This part carries a shaft seal on a vessel holding solvent vapour, from vacuum to 3.5 bar; 200 are needed a year. Heights are from the floor of the vessel pad's recess, which is 176 H8 and 5 mm deep, with a 140 mm opening; the pad is 240 mm across and has twelve M14 studs on 210 mm, the first 15° off the centre line. The seal's 316L housing has a foot 121.9 mm across that reaches down to height 0, and an outer wall, 149 mm inside and 170 mm outside, that ends at height 29. Both must be joined to this part gas-tight and watertight, and the cooling water between foot and wall must reach down beside a heat source that starts at height 15.

The part must seal to the pad, hold the housing and close its water space. It is turned from a 316L ring, which welds to the housing and resists the vapour. The plate is 24 mm thick above a 175.9 mm spigot, which centres it in the recess.

A pocket between 122 and 149 mm continues the water space down to height 14, just below the heat source, and leaves a 14 mm floor. The bore has a 2 mm bevel at the underside for the weld round the foot, which parts water from vessel.

The face groove is 152 mm inside, 7 mm wide and 4.1 mm deep, so it lies outside the pad's opening and squeezes a 5.3 mm cord by 23%. Pressure on its 166 mm outer diameter lifts with 7.6 kN, only 0.63 kN a stud. The twelve 16 mm holes clear M14 studs.

CAD program (build123d, mm):

```python
"""Flange."""

from build123d import *

EDGE, BREAK = 1, 0.5  # chamfers
SLIP = 0.1  # play of a loose fit
FLANGE_D, FLANGE_T = 240, 24
BOLT_CIRCLE, BOLT_D, BOLTS, BOLT_START = 210, 16, 12, 15
SPIGOT_D, SPIGOT_H = 176, 5  # centres in the vessel's pad, 176 H8/e7
FACE_GROOVE_D = 152
FACE_GROOVE_W = 7
FACE_GROOVE_H = 4.1
WELD = 2  # bevels for the weld round the housing's foot
FLANGE_TOP = SPIGOT_H + FLANGE_T
FOOT_D = 122
JACKET_D = 149
JACKET_FLOOR = 14  # the water space goes on into the flange, so that it cools the low end of the heat source and the foot's weld


def section(*corners):
    """Half section about z, from corners (diameter, z) or (diameter, z, chamfer)."""
    with BuildSketch(Plane.XZ) as sketch:
        Polygon(*[(d / 2, z) for d, z, *_ in corners], align=None)
        for d, z, *size in corners:
            if size:
                chamfer(sketch.vertices().sort_by_distance((d / 2, z))[0], *size)
    return sketch.sketch


def band(inner, outer, z, height):
    """Section of a plain ring or groove."""
    return section((inner, z), (outer, z), (outer, z + height), (inner, z + height))


with BuildPart() as flange:
    revolve(section((FOOT_D, 0, WELD), (SPIGOT_D - SLIP, 0, BREAK), (SPIGOT_D - SLIP, SPIGOT_H),
                    (FLANGE_D, SPIGOT_H, EDGE), (FLANGE_D, FLANGE_TOP, EDGE), (JACKET_D, FLANGE_TOP),
                    (JACKET_D, JACKET_FLOOR), (FOOT_D, JACKET_FLOOR, BREAK)))
    revolve(band(FACE_GROOVE_D, FACE_GROOVE_D + 2 * FACE_GROOVE_W, 0, FACE_GROOVE_H), mode=Mode.SUBTRACT)
    with Locations((0, 0, FLANGE_TOP)), PolarLocations(BOLT_CIRCLE / 2, BOLTS, BOLT_START):
        CounterSinkHole(BOLT_D / 2, BOLT_D / 2 + BREAK, counter_sink_angle=90)

result = flange.part
```
